- Job: the stiff bar inside a carrying handle on a magnetic weld scanner. It bridges an opening in the scanner's side frame.
- Datum: s runs down the frame's flat seat, which slopes at 30°. s = 0 is where this seat's plane meets that of the opposite handle.
- Frame: 20 mm thick, open from s = 32 to 159. M5 threads, square to the seat and 11.5 mm deep, at s = 26 and 167.
- The handle's axis lies in the plane of the seat.
- Keep s below 15 free for a chassis screw. The frame's vertical outer face crosses the seat at s = 179; stand at most 2 mm past it.
- Grip: a bought rubber sleeve for a 20 mm bar, 119 mm long, pushed on from the upper end before the bar is fitted.
- Load: one hand pulls 280 N straight up.
- Outdoors, wet. 240 a year.

The sleeve fixes a 20 mm round, so I saw 6061-T6 bar to length and leave its outside as drawn. Only the ends are machined.

The axis lies in the seat's plane, so each end is half-lapped: the lower half is cut away and the flat rests on the frame. The full round between the laps drops into the opening with 0.1 mm of play at each shoulder, which places the bar along the slope.

Square to the bar the pull is 280 × cos 30° = 242 N. Over the 141 mm between screws that gives 242 × 141/4 = 8,500 N·mm, or 11 MPa in the 20 mm round. A solid bar is ample.

The M5 heads sit in 9 mm recesses on 4 mm of metal. They end 9 mm above the lap, below the crown of the bar, so nothing catches a glove. A 1.5 mm chamfer on the upper end starts the rubber sleeve. The lower end is cut at 30° off square, flush with the frame's outer face.

The part in FreeCAD (millimetres):

```python
"""Grip core. Along X, measured from the apex; both ends are half-lapped."""

from math import cos, radians
import FreeCAD as App
import Part
from FreeCAD import Vector

Y = Vector(0, 1, 0)
Z = Vector(0, 0, 1)
CLEAR = {2.5: 2.9, 3: 3.4, 4: 4.5, 5: 5.5, 6: 6.6}
PLAY = 0.1
FRAME_HALF = 155
SLOPE = 30
BAY_FROM = 32
BAY_TO = 159
CORE_D, CORE_FROM, CORE_SCREWS, CORE_SEAT, CORE_RECESS, CORE_CHAMFER = 20, 17, (26, 167), 4, 9, 1.5
CORE_END = FRAME_HALF / cos(radians(SLOPE))


def drilled(shape, at, into, d, depth):
    return shape.cut(Part.makeCylinder(d / 2, depth, Vector(*at), into))


def block(xs, ys, zs):
    size = [v[1] - v[0] for v in (xs, ys, zs)]
    return Part.makeBox(*size, Vector(xs[0], ys[0], zs[0]))


core = Part.makeCylinder(CORE_D / 2, CORE_END + CORE_D - CORE_FROM, Vector(0, 0, CORE_FROM))
core = core.rotated(Vector(0, 0, 0), Y, 90)
core = core.makeChamfer(CORE_CHAMFER, [e for e in core.Edges if e.CenterOfMass.x < CORE_FROM + 0.01])

beyond = block((CORE_END, CORE_END + 2 * CORE_D), (-CORE_D, CORE_D), (-2 * CORE_D, 2 * CORE_D))
core = core.cut(beyond.rotated(Vector(CORE_END, 0, 0), Y, -SLOPE))

for xs in ((0, BAY_FROM + PLAY), (BAY_TO - PLAY, CORE_END + CORE_D)):
    core = core.cut(block(xs, (-CORE_D, CORE_D), (-CORE_D, 0)))
for along in CORE_SCREWS:
    core = drilled(core, (along, 0, 0), Z, CLEAR[5], CORE_D)
    core = drilled(core, (along, 0, CORE_SEAT), Z, CORE_RECESS, CORE_D)

result = core.removeSplitter()
Part.show(result)
```
